- The wheel drives a robot's toothed rubber track.
- Track: HTD 14M, 55 mm wide, running on 44 teeth, with a 6 mm guide rib along its middle.
- Datum: the wheel's inner face, z outward; the track covers z = 0 to 55.
- Hub: 56 mm flange ending at z = 39, then a 31.96 mm spigot to z = 50. On a 22 mm radius it has five holes for M5 screws, and five 6 mm dowels that stand out 12 mm, 27 degrees further round.
- End washer: 28 mm across, z = 50 to 55.
- A fixed bearing housing, 72 mm across, reaches in to z = 24.
- Four M6 screws behind the wheel, at (−24, −42), (−16, 46), (24, −42) and (2, 46) from the axis, must be reached by a straight key with the wheel in place.
- Load: 60 N m, 800 N of track pull and 420 N of weight.
- 50 a year, without moulds.

Fifty wheels a year do not pay for a mould, so this one is turned from acetal. The 44 tooth gaps are then milled from both sides. A groove 7 mm wide takes the track's rib.

The inside is hollowed to 166 mm across and 39 mm deep, which clears the bearing housing. That leaves a 16 mm web at the outer face and at least 7 mm of rim under the groove and the tooth gaps. Five curved windows through the web leave five spokes. At every fifth of a turn all four clamp screws show through them.

Threads cut in acetal would be weak, so the screws go into brass inserts and only hold the wheel on. The dowels carry the torque: 60 N m / 22 mm / 5 = 545 N each. Over 6 × 12 mm that presses the acetal with 7.6 MPa.

The part in build123d (millimetres):

```python
"""Rear wheel."""

import math
from collections import namedtuple
from functools import cache
from build123d import *

INSERT_D = 6
INSERT_HOLE = 9.5
EDGE = 0.5  # lead-in on turned edges
Pulley = namedtuple("Pulley", "teeth rim deep seat flank tip")  # outside radius; a gap's depth, seat radius, flank angle and tip radius
WHEEL = Pulley(44, 96.6, 6.2, 4.75, 9, 1.6)
RIM_R, HOLLOW_R = 78, 83
TRACK_W = 55
GROOVE_W = 7
GROOVE_R = 90
REAR_WEB, SPOKES, SPOKE_R = 16, 5, 4.5
WINDOW = [(RIM_R, 31), (56, 42), (22, 66), (46, 3), (RIM_R, -25)]  # radius and angle: along one spoke to the hub, back along the next
CAP_D = 28
CAP_T = 5
HUB_D = 32
HUB_FLANGE = 8
HUB_SCREW_R = 22
DRIVE_PIN_D, DRIVE_PIN_L, DRIVE_PIN_TURN = 6, 20, 27  # five dowels in the spokes' roots carry the wheel's torque: 8 MPa on the acetal at the brake's 60 N m
DOWN = (Align.CENTER, Align.CENTER, Align.MAX)
FLIP = Rot(180, 0, 0)


def polar(r, angle):
    return r * math.cos(math.radians(angle)), r * math.sin(math.radians(angle))


def circle_of(r, count, start=0):
    return [polar(r, start + 360 * k / count) for k in range(count)]


def rounded(points, plane=Plane.XY):
    """A closed outline through (x, y), or (x, y, corner radius)."""
    with BuildSketch(plane) as shape:
        Polygon(*[p[:2] for p in points], align=None)
        for p in points:
            if len(p) > 2:
                fillet(shape.vertices().sort_by_distance((p[0], p[1], 0))[0], p[2])
    return shape.sketch


class Turned(namedtuple("Turned", "outside bore", defaults=((),))):
    """A round piece along z: its outside and its bore as steps of (diameter, length)."""

    @property
    def length(self):
        return sum(length for _, length in self.outside)

    def line(self, inner):
        """(radius, z) along the outside or the bore; edges that stand out are chamfered, those of narrow grooves are sharp."""
        steps, way = (self.bore, -1) if inner else (self.outside, 1)
        wall = min(d for d, _ in self.outside) - max([d for d, _ in self.bore] or [0])
        edge = EDGE if abs(wall) > 4.5 else 0.3
        points, z = [], 0
        for k, (d, length) in enumerate(steps):
            breaks = [not 0 <= j < len(steps) or way * (d - steps[j][0]) > 3 * edge and not (0 < j < len(steps) - 1 and steps[j][1] <= GROOVE_W and way * (steps[2 * j - k][0] - steps[j][0]) > 0) for j in (k - 1, k + 1)]
            points += [(d / 2 - way * edge, z), (d / 2, z + edge)] if breaks[0] else [(d / 2, z)]
            z += length
            points += [(d / 2, z - edge), (d / 2 - way * edge, z)] if breaks[1] else [(d / 2, z)]
        return points

    def section(self):
        return rounded(self.line(False) + (self.line(True) or [(0, 0), (0, self.length)])[::-1], Plane.XZ)


def drill(d, depth):
    Cylinder(d / 2, depth, align=DOWN, mode=Mode.SUBTRACT)


TREAD = [(2 * WHEEL.rim, (TRACK_W - GROOVE_W) / 2), (2 * GROOVE_R, GROOVE_W), (2 * WHEEL.rim, (TRACK_W - GROOVE_W) / 2)]
REAR_WHEEL = Turned(TREAD, [(2 * HOLLOW_R, TRACK_W - REAR_WEB), (HUB_D, REAR_WEB - CAP_T + 0.5), (CAP_D + 0.4, CAP_T - 0.5)])
HUB_SCREW_AT, DRIVE_PIN_AT = circle_of(HUB_SCREW_R, SPOKES), circle_of(HUB_SCREW_R, SPOKES, DRIVE_PIN_TURN)
DRIVE_PIN_HOLE = DRIVE_PIN_L - HUB_FLANGE + 0.5


@cache
def tooth_gap(pulley):
    """One gap on the x axis: a round seat, flanks that open, and the rounded tips of the teeth beside it."""
    root, along, across = pulley.rim - pulley.deep, Vector(*polar(1, pulley.flank)), Vector(*polar(1, pulley.flank + 90))
    foot = Vector(root + pulley.seat, 0) + across * pulley.seat
    head = foot + along * ((pulley.rim - pulley.tip - foot.X - across.X * pulley.tip) / along.X)
    crest = head + (across + Vector(1, 0)) * pulley.tip
    with BuildSketch() as gap:
        with BuildLine():
            TangentArc((root, 0), foot, tangent=(0, 1))
            Line(foot, head)
            TangentArc(head, crest, tangent=along)
            Line(crest, (pulley.rim + pulley.seat, 0))
            mirror(about=Plane.XZ)
        make_face()
    return gap.sketch


def tooth_gaps(pulley, z=0):
    with BuildSketch(Plane.XY.offset(z)) as gaps:
        with PolarLocations(0, pulley.teeth):
            add(tooth_gap(pulley))
    return gaps.sketch


def spoke_window():
    rim1, flank1, hub, flank2, rim2 = [polar(r - 0.5 * (r == RIM_R), a) for r, a in WINDOW]
    with BuildSketch() as window:
        with BuildLine():
            ThreePointArc(rim1, flank1, hub)
            ThreePointArc(hub, flank2, rim2)
            ThreePointArc(rim2, (RIM_R - 0.5, 0), rim1)
        make_face()
        fillet(window.vertices(), SPOKE_R)
    return window.sketch


with BuildPart() as wheel:
    revolve(REAR_WHEEL.section(), Axis.Z)
    extrude(tooth_gaps(WHEEL), amount=TRACK_W, mode=Mode.SUBTRACT)
    with BuildSketch():
        with PolarLocations(0, SPOKES):
            add(spoke_window())
    extrude(amount=TRACK_W, mode=Mode.SUBTRACT)
    for d, depth, spots in ((INSERT_D, INSERT_HOLE, HUB_SCREW_AT), (DRIVE_PIN_D, DRIVE_PIN_HOLE, DRIVE_PIN_AT)):
        with Locations(*[Pos(x, y, TRACK_W - REAR_WEB) * FLIP for x, y in spots]):
            drill(d, depth)

result = wheel.part
```
